Design the sill below the feed opening of a chipper's welded cutter housing. It closes the gap under the opening and holds the setting screws of the fixed knife's carrier.

Heights are below the drum axis, widths from the centre line.
- Housing sides: inner faces 110 mm apart, lower edge at 141. The floor sheet's inner face is at 120.
- Fixed knife: top at 100.4. Branches slide over it, so nothing may stand higher.
- Carrier: back edge 6 mm inside the sill. Two M8 screws push it at ±22, and two M6 socket screws pull it at ±40, all at 114.
- The hopper's flat plate closes on the outer face, held by two M8 screws at ±41, 131 down.

If the carrier slips, a cut pulls it inward with 1,740 N. The setting screws are worked from outside with the hopper open. 2,000 a year; weather and wet chips.

Four M8 threads and two recessed screw heads call for thickness, so the sill is a 12 mm S235 plate, 110 x 40 mm. It is laser cut and counterbored, then welded in. The M8 holes are tapped after welding, so heat cannot distort the threads.

Its top edge lies at 101 mm, 0.6 mm below the knife's top, so it never faces a branch. The pulling screws sit in 11 mm counterbores, 6.5 mm deep. Their 6 mm heads stay below the surface and the hopper plate closes flat.

Each pulling screw may carry 870 N, 15 mm from the welded end: 13 N m. The weakest section, through the counterbore and the hopper screw's hole beside it, keeps 21 mm of the 40 mm height. That gives about 26 MPa.

The model, in FreeCAD:

```python
"""Inlet plate. The inlet's sill. Above it the housing is open to its full width, so that blades and anvil come out there."""

import FreeCAD as App
import Part
from FreeCAD import Vector

M6_CLEAR = 6.6
INSIDE = 110
WRAP_R = 120
SIDE_R = 141
INLET_T = 12
LATCH_PITCH, LATCH_AT = 82, -131
ADJUSTER_T = 12
JACK_PITCH = 44
DRAW_PITCH = 80
DRAW_HEAD = 11
DRAW_SINK = 6.5
THROAT_FLOOR = -100


def pair(pitch, y=0):
    return [(-pitch / 2, y), (pitch / 2, y)]


ANVIL_SEAT = ADJUSTER_T - WRAP_R
LATCH_HOLES = pair(LATCH_PITCH, LATCH_AT)
JACK_HOLES, DRAW_HOLES = [pair(pitch, ANVIL_SEAT - ADJUSTER_T / 2) for pitch in (JACK_PITCH, DRAW_PITCH)]


def band(width, low, high):
    """A rectangle about the y axis, from low to high."""
    return Part.makePlane(width, high - low, Vector(-width / 2, low, 0))


plate = band(INSIDE, -SIDE_R, THROAT_FLOOR - 1).extrude(Vector(0, 0, INLET_T))

for x, y in LATCH_HOLES + JACK_HOLES:
    plate = plate.cut(Part.makeCylinder(8 / 2, INLET_T + 2, Vector(x, y, -1)))

for x, y in DRAW_HOLES:
    plate = plate.cut(Part.makeCylinder(M6_CLEAR / 2, INLET_T + 2, Vector(x, y, -1)))
    plate = plate.cut(Part.makeCylinder(DRAW_HEAD / 2, DRAW_SINK + 1, Vector(x, y, INLET_T - DRAW_SINK)))

result = plate
Part.show(result)
```
